Falling drops are to be counted by the sound they make on a small cover, picked up by a sensor beneath it. Design that cover.

- It sits on a level plastic seat, 140 mm across. Datum: the middle of the seat.
- The seat takes six ST2.9 screws on a 124 mm circle.
- The sensor is a round piezo unit, 28 mm across, standing 5.5 mm above the seat at its middle. It is glued to the cover.
- Water must not stand on it, or drops fall on a puddle.
- Outdoors for years, in full sun.
- One per station, 4,000 stations a year.

The cover should ring, so the middle must be thin and free, with only the rim held. I make a shallow dome 114 mm across with a 2 mm wall, inside a flat 3 mm flange of 138 mm that takes the six screws.

The dome is 9 mm high, which puts its underside at 7 mm in the middle and 6.6 mm over the sensor's edge. The sensor is pressed up against it in its glue, which is at most about 0.4 mm thick, so sound passes straight into the piezo.

That leaves about 1 mm of air under the 5.5 mm sensor, so the middle is free. With a dome of 8 mm it isn't: over the sensor's edge the underside is down to 5.6 mm, so the glued sensor clears the seat by 0.1 mm at best, and with thicker glue it props the crown on the seat.

The top falls 4 mm from the middle to its rounded edge. That is enough for water to run off and flat enough for drops to strike squarely.

ASA keeps its colour and toughness in the sun. The part is injection moulded; being round and open below, it needs only a plain two-part mould, with the sprue on the crown.

The part in FreeCAD (millimetres):

```python
"""Rain disc. Drops ring it; a piezo under its crown counts them."""

import math
import FreeCAD as App
import Part
from FreeCAD import Vector


def ring(r, count, first=0):
    return [(r * math.cos(t), r * math.sin(t)) for t in (math.radians(first + 360 * k / count) for k in range(count))]


CLEAR = {1.6: 1.8, 2: 2.2, 2.2: 2.5, 2.9: 3.2, 3: 3.4, 4: 4.5, 4.2: 4.6, 5: 5.5, 6: 6.6}
DOME_FLANGE = 3
RAIN_D = 138
RAIN_SCREWS = ring(62, 6, 30)


def outline(points):
    """A polygon of (radius, height) points. A point's third number rounds that corner."""
    spots = [Vector(p[0], 0, p[1]) for p in points]
    corners = []
    for k, p in enumerate(points):
        here = spots[k]
        if len(p) < 3:
            corners.append([here])
            continue
        r = p[2]
        a = (spots[k - 1] - here).normalize()
        b = (spots[(k + 1) % len(spots)] - here).normalize()
        half = a.getAngle(b) / 2
        reach = r / math.tan(half)
        middle = here + (a + b).normalize() * (r / math.sin(half) - r)
        corners.append([here + a * reach, middle, here + b * reach])

    edges = []
    for k, corner in enumerate(corners):
        edges.append(Part.LineSegment(corners[k - 1][-1], corner[0]).toShape())
        if len(corner) == 3:
            edges.append(Part.Arc(*corner).toShape())
    return Part.Face(Part.Wire(edges))


def beside(points, gap):
    """The line that runs gap to the left of these points, with its corner radii changed to suit."""
    out, count = [], len(points)
    for k, p in enumerate(points):
        here = Vector(p[0], p[1], 0)
        a = (here - Vector(points[k - 1][0], points[k - 1][1], 0)).normalize() if k else None
        b = (Vector(points[k + 1][0], points[k + 1][1], 0) - here).normalize() if k < count - 1 else a
        a = b if a is None else a
        q = here + Vector(-a.y - b.y, a.x + b.x, 0) * (gap / (1 + a.dot(b)))
        out.append((q.x, q.y, *(max(r - math.copysign(1, a.cross(b).z) * gap, 0.3) for r in p[2:])))
    return out


def turned(profile):
    """Revolves (radius, height) points about the Z axis."""
    return outline(profile).revolve(Vector(0, 0, 0), Vector(0, 0, 1), 360)


def cap(r, high, wall, crown, edge):
    """Half section of a shallow dome, open below."""
    outside = [(0, high), (r * 0.6, high - crown / 4, 2 * r), (r - 1.2, high - crown, edge), (r, 0)]
    inside = beside(outside, -wall)
    return [*outside, (r - wall, 0), inside[2], inside[1], (0, high - wall)]


disc = turned(cap(RAIN_D / 2 - 12, 9, 2, 4, 2.5))  # high enough that the glued piezo hangs clear of the seat
flange = Part.makeCylinder(RAIN_D / 2, DOME_FLANGE).cut(Part.makeCylinder((RAIN_D - 27) / 2, DOME_FLANGE))
disc = disc.fuse(flange).removeSplitter()
holes = [Part.makeCylinder(CLEAR[2.9] / 2, DOME_FLANGE, Vector(x, y, 0)) for x, y in RAIN_SCREWS]
disc = disc.cut(Part.makeCompound(holes))

result = disc
Part.show(result)
```
